A knob with a crank throws the locking bolt of a steriliser's door. This part sits on the bolt and turns the crank pin's half circle into a straight stroke. Datum: the crank pin's centre with the bolt drawn, which lies on the bolt's axis; x is the way the bolt is thrown.

- Bolt: has a flat 17.8 mm wide, from x -32 to 32.5, with M4 threads at x -12 and -25.
- Crank pin: hardened, 6 mm, on a radius of 12.5 mm. It passes above the axis and moves the bolt 25 mm. Its end stops 1 mm short of the flat.
- The crank must stop on dead centre at both ends of its half turn, so that the bolt can't drive it back.
- Torque at the knob: 4 N m at worst, or 320 N at the pin.
- The crank's disc turns 5.5 mm above the flat and passes over the screws.
- Room: the bolt's guide begins at x 42.5 mm and stands still, so with the 25 mm stroke the part may reach x 17.5 mm.
- Greased; used at every cycle; 2,000 a year.

The part is a flat plate with an upright slot: the pin slides up and down in it and carries the bolt along.

The slot is 6.3 mm wide for the 6 mm pin. Its lower end lies 3 mm below the bolt's axis, just where the pin's underside is at both dead centres, so one slot end stops the crank both ways. At the top of the swing 0.8 mm stays free.

Thickness is 5 mm, which leaves 0.5 mm under the crank's disc. For the same reason the two M4 screws are countersunk: any raised head would catch the disc.

Beside the slot stand 6.8 mm of steel. If one side took the whole load as a cantilever, it would see 320 × 12.4 / 39 = 102 MPa. Wear matters more, as a hardened pin rubs here at every cycle. So the plate is C45, laser-cut, drilled, then hardened to 45 HRC and blackened.

The part in OpenSCAD (millimetres):

```openscad
// Yoke.

$fn = 96;

THROW = 12.5;
CRANK_PIN = 6;
YOKE_T = 5;
YOKE_X = [-32, 10];
YOKE_SCREWS = [-12, -25];
eps = 0.01;

function unit(v) = v / norm(v);

// Points of the arc that rounds corner p between its neighbours a and b.
function arc(a, p, b, radius) =
    let (
        u = unit(a - p),
        v = unit(b - p),
        half = acos(u * v) / 2,
        centre = p + unit(u + v) * radius / sin(half),
        from = p + u * radius / tan(half) - centre,
        start = atan2(from.y, from.x),
        sweep = -sign(cross(u, v)) * (180 - 2 * half),
        steps = ceil($fn / 4)
    )
    [for (i = [0 : steps])
        centre + radius * [cos(start + sweep * i / steps), sin(start + sweep * i / steps)]];

// A face through rounded corners [x, y, radius], counterclockwise.
module outline(corners) {
    n = len(corners);
    xy = [for (c = corners) [c.x, c.y]];
    polygon([for (i = [0 : n - 1])
        each arc(xy[(i + n - 1) % n], xy[i], xy[(i + 1) % n], corners[i][2])]);
}

// Holes for ISO 10642 screws, from the top of a plate.
module countersunk(d, t, places) {
    r = d * 0.55;
    head_r = d * 1.12;
    for (p = places) translate(p) {
        translate([0, 0, -eps]) cylinder(r = r, h = t + 2 * eps);
        translate([0, 0, t - (head_r - r)])
            cylinder(r1 = r, r2 = head_r + eps, h = head_r - r + eps);
    }
}

module slot(length, width) {
    hull()
        for (y = [-length / 2, length / 2])
            translate([0, y]) circle(d = width);
}

module yoke() {
    difference() {
        linear_extrude(YOKE_T) difference() {
            outline([
                [YOKE_X[0], -9, 2],
                [YOKE_X[1], -9, 2],
                [YOKE_X[1], THROW + 10, 6],
                [-10, THROW + 10, 6],
                [-18, 9, 3],
                [YOKE_X[0], 9, 2]
            ]);
            translate([0, THROW / 2 + 0.4])
                slot(THROW + 0.5, CRANK_PIN + 0.3);  // its lower end stops the crank at both dead centres
        }
        countersunk(4, YOKE_T, [for (x = YOKE_SCREWS) [x, 0, 0]]);
    }
}

yoke();
```
